A stabilised camera hangs ahead of a quadcopter's body. You design the plate that it hangs from.

Datum: the body's front face on the centreline, where the supporting beams' top face begins; x forward, z up. That face rises 4° toward the front. M3 bolts come through the beams square to it, 36 and 80 along the slope and 57 to either side. Above the beams' rear end a brow juts 2 forward from the body's front face, 38 to either side, with its underside at z 8.5; stay below it.

Four upright posts, 4 across and tapped M2, carry the camera. Their level tops are at x 47 and 72, y ±30, z 5. Between them the gimbal's cover reaches up to z 1.

The propellers pass overhead and come within 67 mm of the centreline in plan; stay inside that. In a full climb the camera and its mount pull down with 15 N in all. Outdoors, dry. 300 a year.

The plate has to turn a sloping seat into four level ones and carry 15 N. Printed PA12 does both in one piece, without angled machining.

It is a tray turned upside down: 8 mm deep overall, with a 2.5 mm skin and solid lands at the bolts. It is 128 wide, so it stays under the lane between the propellers. The hollow runs out at the front.

Bosses of 8 mm drop from the skin and end level at z 5, so the posts stand upright although the skin slopes. Each has a 2.3 hole with a recess from above that leaves 3.5 mm under the M2 head.

Each post pulls with 3.75 N, 27 mm inboard of the bolts. On a strip of skin 20 wide that gives 101 N mm / 21 mm³ = 5 MPa, low for nylon.

The part in FreeCAD (millimetres):

```python
"""Nose plate."""

import FreeCAD as App
import Part
from FreeCAD import Vector

CLEAR = {2: 2.3, 3: 3.3}  # clearance holes
BODY_FRONT = 115
NOSE_Z = 187
NOSE_RISE = 4
NOSE_H = 8
NOSE_SKIN = 2.5
NOSE_PLAN = [(93, 30), (86, 51), (87, 64), (30, 63), (1.2, 35)]
NOSE_BOLTS = [(80, 57), (80, -57), (36, 57), (36, -57)]
NOSE_SEATS = (4.5, 4.5, 6.5, 6.5)
PAN_X = 174.5
POST_PITCH = (25, 60)
POST_L = 36
CRADLE_Z = 154.5
CRADLE_T = 1.5
FLAT = App.Placement()
SLOPE = App.Placement(Vector(0, 0, 0), App.Rotation(Vector(0, 1, 0), -NOSE_RISE))


def grid(dx, dy, x=0):
    return [(x + i * dx / 2, j * dy / 2) for i in (1, -1) for j in (1, -1)]


def both_sides(half):
    return half + [(x, -y) for x, y in reversed(half)]


def slab(points, z0, z1, r, on=FLAT):
    wire = Part.makePolygon([Vector(x, y, z0) for x, y in points + points[:1]])
    solid = Part.Face(wire).extrude(Vector(0, 0, z1 - z0))
    corners = [e for e in solid.Edges if e.BoundBox.ZLength > (z1 - z0) / 2]
    return solid.makeFillet(r, corners).transformed(on.toMatrix())


def block(x0, x1, y0, y1, z0, z1, on=FLAT):
    box = Part.makeBox(x1 - x0, y1 - y0, z1 - z0, Vector(x0, y0, z0))
    return box.transformed(on.toMatrix())


def rods(d, z0, z1, at, on=FLAT):
    return [
        Part.makeCylinder(d / 2, z1 - z0, Vector(x, y, z0)).transformed(on.toMatrix())
        for x, y in at
    ]


posts, foot = grid(*POST_PITCH, PAN_X - BODY_FRONT), CRADLE_Z + CRADLE_T + POST_L - NOSE_Z

plate = slab(both_sides(NOSE_PLAN), 0, NOSE_H, 5, SLOPE)
plate = plate.cut(slab(both_sides([(110, 49), (73, 49), (70, 59), (46, 59), (42, 50), (24, 50), (5, 32)]), -1, NOSE_H - NOSE_SKIN, 2, SLOPE))
plate = plate.fuse(rods(8, foot, foot + 10, posts)).removeSplitter()
plate = plate.cut(block(0, 100, -70, 70, NOSE_H, 20, SLOPE)).removeSplitter()
plate = plate.cut(rods(CLEAR[2], foot, 20, posts))
plate = plate.cut(rods(4.3, foot + 3.5, 20, posts))
plate = plate.cut(rods(CLEAR[3], 0, NOSE_H, NOSE_BOLTS, SLOPE))
for bolt, seat in zip(NOSE_BOLTS, NOSE_SEATS):
    plate = plate.cut(rods(6.4, seat, NOSE_H, [bolt], SLOPE))

result = plate.removeSplitter()
Part.show(result)
```
